This axle carries a driven rear wheel outside a chain case. Measure along it from the sprocket's middle plane, positive toward the wheel.

- Sprocket: 59 mm wide, bore 50 mm, two opposite 14 mm keyways.
- Two 6208 bearings (40 x 80 x 18), centred at -41.5 and +41.5 mm; shaft seals for 40 mm from 54.5 to 61.5 mm on both sides. A 0.5 mm shim sits inside the outer bearing.
- Wheel hub: from +98.5 to +275.5 mm, hexagonal bore for 32 mm across flats, cross hole for an M12 bolt at +255.5 mm that keeps the wheel on.
- Outer bearing and seal are fitted over the wheel end.
- Load: 3.0 kN radial at +153.5 mm, and 810 N m when the wheel slips.
- Mud and water outside the case. 120 a year.

Everything outside the outer bearing must pass through a 40 mm bore, and that sets the steps. From the sprocket's 50 mm seat the axle drops to 40 mm at both bearings, then to 38 mm. The milled hexagon is 37 mm across corners, so bearing and seal slide over it. The seat's two ends are the bearing shoulders, with room for the shim.

The hexagon's mouth is the weakest section. Bending is 3.0 kN x 55 mm = 165 N m, or 48 MPa. Slip torque gives 131 MPa in shear. Together that is about 230 MPa, which calls for C45 rather than mild steel.

Two 56 mm keyways share the sprocket's torque. The 12.5 mm cross hole lies near the free end, where it weakens nothing important.

The blank is turned between chuck and centre, 344 mm long; then keyways and hexagon are milled and the hole drilled.

CAD program (CadQuery, mm):

```python
"""Axle. Two keys take the sprocket's torque, the hexagon gives it to the wheel; the cross bolt only keeps the wheel on.

The solid's z runs from the axle's inner end toward the wheel; the sprocket's middle plane lies at z = 63.5.
"""

import math

import cadquery as cq

WHEEL_X = 710
AXLE_D, AXLE_FROM, AXLE_TO, AXLE_BOLT_X, WHEEL_HUB_D, WHEEL_HUB = 40, 493, 837, 812, 55, (-55, 122)
AXLE_STEP_X, AXLE_NECK, AXLE_HEX = 622, 38, 32  # bearing and seal pass freely over the wheel's hexagon
CASE_X = 520
CASE_T = 8
CASE_GAP = 57
CASE_MID, CASE_OUT = CASE_X + CASE_T + CASE_GAP / 2, CASE_X + 2 * CASE_T + CASE_GAP
AXLE_SEAT = 50

KEYS = {16: (5, 3, 2.3), 25: (8, 4, 3.3), 50: (14, 5.5, 3.8)}  # DIN 6885 A by shaft: width, depth in the shaft, depth in the hub
AXLE_KEY_L = 56


def key_seat(d, z, length):
    """The cutter for a keyway on the +x side of a shaft along z."""
    width, depth = KEYS[d][:2]
    return (
        cq.Workplane("YZ")
        .workplane(offset=d / 2 - depth)
        .center(0, z)
        .slot2D(length, width, 90)
        .extrude(10)
    )


def hexagon(across):
    """With a flat toward +x."""
    r = across / 2 / math.cos(math.radians(30))
    return [
        (r * math.cos(math.radians(a)), r * math.sin(math.radians(a)))
        for a in range(30, 390, 60)
    ]


AXLE_SHIM = 0.5  # chosen at assembly, so that the bearings aren't pinched
AXLE_SHOULDERS = (CASE_X + 4 - AXLE_FROM, CASE_OUT - 4 - AXLE_SHIM - AXLE_FROM)
AXLE_HEX_Z, AXLE_L = WHEEL_X + WHEEL_HUB[0] - AXLE_FROM, AXLE_TO - AXLE_FROM


def axle_blank():
    r, q, neck, (a, b), step = AXLE_D / 2, AXLE_SEAT / 2, AXLE_NECK / 2, AXLE_SHOULDERS, AXLE_STEP_X - AXLE_FROM
    profile = [
        (0, 0), (r - 1, 0), (r, 2), (r, a),
        (q - 0.5, a), (q, a + 0.5), (q, b - 0.5), (q - 0.5, b),
        (r, b), (r, step), (neck, step + 3),
        (neck, AXLE_L - 4), (neck - 4, AXLE_L), (0, AXLE_L),
    ]
    return cq.Workplane("XZ").polyline(profile).close().revolve(360, (0, 0), (0, 1))


key = key_seat(AXLE_SEAT, CASE_MID - AXLE_FROM, AXLE_KEY_L)

around_hexagon = (
    cq.Workplane("XY")
    .workplane(offset=AXLE_HEX_Z)
    .circle(AXLE_D)
    .polyline(hexagon(AXLE_HEX))
    .close()
    .extrude(AXLE_L)
)

bolt_hole = (
    cq.Workplane("YZ")
    .center(0, AXLE_BOLT_X - AXLE_FROM)
    .circle(12.5 / 2)
    .extrude(WHEEL_HUB_D / 2, both=True)
)

result = (
    axle_blank()
    .cut(key)
    .cut(key.rotate((0, 0, 0), (0, 0, 1), 180))
    .cut(around_hexagon)
    .cut(bolt_hole)
)
```
